On the 6.33 mm axles of a tracked rover, 12 mm shaft collars hold the shafts endways against flanged ball bearings. A collar must turn with the bearing's inner ring, whose face ends at 8.26 mm diameter, and must not rub on the outer ring, which starts at 11.1 mm; the shield between them lies 0.2 mm back. At the idler the flange stands 1.14 mm proud of the rail, and the 7 mm collar's set screw, at its middle, has to line up with a key hole 7.64 mm from the rail. Design the piece that goes between bearing and collar. On each idler the same piece also goes outside the sprocket, where 10 mm of shaft stands out and the 7 mm collar should end flush with it. The load is a light side push from the track, in a dry room. 120 a year.

A plain turned ring keeps the wide collar off the bearing's outer ring. The key hole settles its length: 7.64 − 1.14 − 3.5 = 3.0 mm puts the set screw in line with the key. It also brings the idler's outer collar flush with the axle's end.

The outside diameter is 8.5 mm. With a 0.2 mm chamfer on each outer edge, its end face is 8.1 mm across and stays on the inner ring, so nothing rubs. The outer ring is 1.3 mm further out.

The bore is 6.5 mm and slides freely over the 6.33 mm shaft and its flat. The ring needs no screw, because the collar traps it.

I turn it from 303 stainless bar, which machines cleanly and does not rust against the bearing, and face it to length.

The model, in OpenSCAD:

```openscad
// Spacer.

$fn = 96;

SPACER_D = 8.5;
SPACER_L = 3;
SPACER_BORE = 6.5;

edge = 0.2;
eps = 0.01;

// A cylinder up from z = 0 with both rims chamfered.
module chamfered_cylinder(d, h, c) {
    rotate_extrude()
        polygon([
            [0, 0],
            [d / 2 - c, 0],
            [d / 2, c],
            [d / 2, h - c],
            [d / 2 - c, h],
            [0, h]
        ]);
}

difference() {
    chamfered_cylinder(SPACER_D, SPACER_L, edge);
    translate([0, 0, -eps])
        cylinder(d = SPACER_BORE, h = SPACER_L + 2 * eps);
}
```
